- Compound gear, third of four reductions in a small servo; turns both ways on a fixed 1.5 mm steel pin, greased.
- Datum: top face of the gear below it on the same pin, z up.
- A fixed boss, about 4.2 across, limits it at z 8.0.
- Driven by: 10 teeth, module 0.45, 20°, shift +0.25, backlash taken off; axis 9.45 away, z 2.7 to 7.9.
- Drives: 26 teeth, module 0.6, 20°, shift -0.2; axis 11.1 away, z -0.2 to 4.7. Backlash here 0.09. Above that wheel stands its hub, 6.7 across.
- The room round the pin is 15.6 across.
- Up to 192 rpm. At stall it transmits 0.17 N m, with 50 N on the output teeth.
- 200,000 pieces a year.

The centres fix the tooth counts: 2 x 9.45/0.45 - 10 = 32 on the wheel and 2 x 11.1/0.6 - 26 = 11 on the pinion. Both rows are one acetal moulding, which needs no joint and runs on steel with little grease.

- The pinion is 4.9 mm long and overlaps the output wheel by 4.6 mm to spread the 50 N. It is shifted by +0.2 for a thicker root, and the 0.09 mm of backlash comes off its teeth.
- The wheel sits on top, 2.9 mm wide. It starts 0.3 mm above the output wheel, because the two overlap in plan. Its tips, 15.1 mm across, clear the output hub by 0.2 mm.
- A ring-shaped dish, 1.1 mm deep, thins the wheel between rim and hub, so it shrinks more evenly. The 6.6 mm hub keeps its full height and meets the boss.
- The bore is 1.55 mm over 7.5 mm, above a lead-in of 0.3 mm; that length keeps the gear upright. End play is 0.1 mm at each end.

CAD program (CadQuery, mm):

```python
"""Gear 3. Its z 0 is its own lower face, 0.1 above the datum; the gear that drives it lies toward +x, the output wheel toward -x."""

import math
import cadquery as cq

DRAFT = 0.5  # degrees; the dish's walls lean by ten times this
LEAD_IN = 0.3
INSIDE_R = 0.4
MESH_3 = (0.45, 10, 32, 0.25, 0.07)  # gear 2 to gear 3
MESH_4 = (0.6, 11, 26, 0.2, 0.09)  # gear 3 to the output
PRESSURE_ANGLE = 20
ROOT_ROUND = 0.4  # height of the full round between two teeth, in modules
GEAR_3_FACE = 2.9
GEAR_3_H = 7.8
DISH_D, DISH_HUB, DISH_DEPTH = 10.4, 6.6, 1.1  # coring of gear 3
PIN_BORE = 1.55  # of the gears, as moulded


def polar(r, angle):
    return r * math.cos(angle), r * math.sin(angle)


def tip_radius(module, teeth, shift):
    """Pinions that are shifted outward are topped, to keep a land on the tooth."""
    return module * (teeth / 2 + 1 + shift - 0.4 * max(shift, 0))


def teeth_outline(module, teeth, shift, thin, first, z):
    """Involute teeth with round roots; the first tooth points along the angle first."""
    alpha = math.radians(PRESSURE_ANGLE)
    base = module * teeth / 2 * math.cos(alpha)
    root, tip = module * (teeth / 2 - 1.25 + shift), tip_radius(module, teeth, shift)
    foot = root + ROOT_ROUND * module
    start = max(base, foot)

    def half(r):
        roll = math.acos(min(base / r, 1))
        return (math.pi / 2 + 2 * shift * math.tan(alpha) - thin) / teeth + math.tan(alpha) - alpha - math.tan(roll) + roll

    radii = [start + (tip - start) * (k / 4) ** 1.5 for k in range(5)]
    pitch = 2 * math.pi / teeth
    outline = cq.Workplane("XY", origin=(0, 0, z)).moveTo(*polar(foot, math.radians(first) - half(foot)))
    for k in range(teeth):
        a = math.radians(first) + k * pitch
        if start > foot:
            outline = outline.lineTo(*polar(start, a - half(start)))
        outline = (
            outline.spline([polar(r, a - half(r)) for r in radii[1:]], includeCurrent=True)
            .threePointArc(polar(tip, a), polar(tip, a + half(tip)))
            .spline([polar(r, a + half(r)) for r in radii[-2::-1]], includeCurrent=True)
        )
        if start > foot:
            outline = outline.lineTo(*polar(foot, a + half(foot)))
        outline = outline.threePointArc(polar(root, a + pitch / 2), polar(foot, a + pitch - half(foot)))
    return outline.close()


def pinion(mesh, toward, z):
    """A tooth points toward the wheel. The backlash comes off the pinion, so that both are about as strong."""
    module, teeth, _, shift, backlash = mesh
    return teeth_outline(module, teeth, shift, backlash / module, toward, z)


def wheel(mesh, toward, z):
    """A gap points toward the pinion."""
    module, _, teeth, shift, _ = mesh
    return teeth_outline(module, teeth, -shift, 0, toward + 180 / teeth, z)


lean = DISH_DEPTH * math.tan(math.radians(10 * DRAFT))
dish = (
    cq.Workplane("XZ")
    .polyline([
        (DISH_HUB / 2, GEAR_3_H),
        (DISH_D / 2, GEAR_3_H),
        (DISH_D / 2 - lean, GEAR_3_H - DISH_DEPTH),
        (DISH_HUB / 2 + lean, GEAR_3_H - DISH_DEPTH),
    ])
    .close()
    .revolve(360, (0, 0, 0), (0, 1, 0))
    .faces("<Z")
    .edges("%CIRCLE")
    .fillet(INSIDE_R)
)

# the bore, with its lead-in at the lower face
bore = (
    cq.Workplane("XZ")
    .polyline([
        (0, 0),
        (PIN_BORE / 2 + LEAD_IN, 0),
        (PIN_BORE / 2, LEAD_IN),
        (PIN_BORE / 2, GEAR_3_H),
        (0, GEAR_3_H),
    ])
    .close()
    .revolve(360, (0, 0, 0), (0, 1, 0))
)

result = (
    pinion(MESH_4, 180, 0)
    .extrude(GEAR_3_H - GEAR_3_FACE)
    .union(wheel(MESH_3, 0, GEAR_3_H - GEAR_3_FACE).extrude(GEAR_3_FACE))
    .cut(dish)
    .cut(bore)
)
```
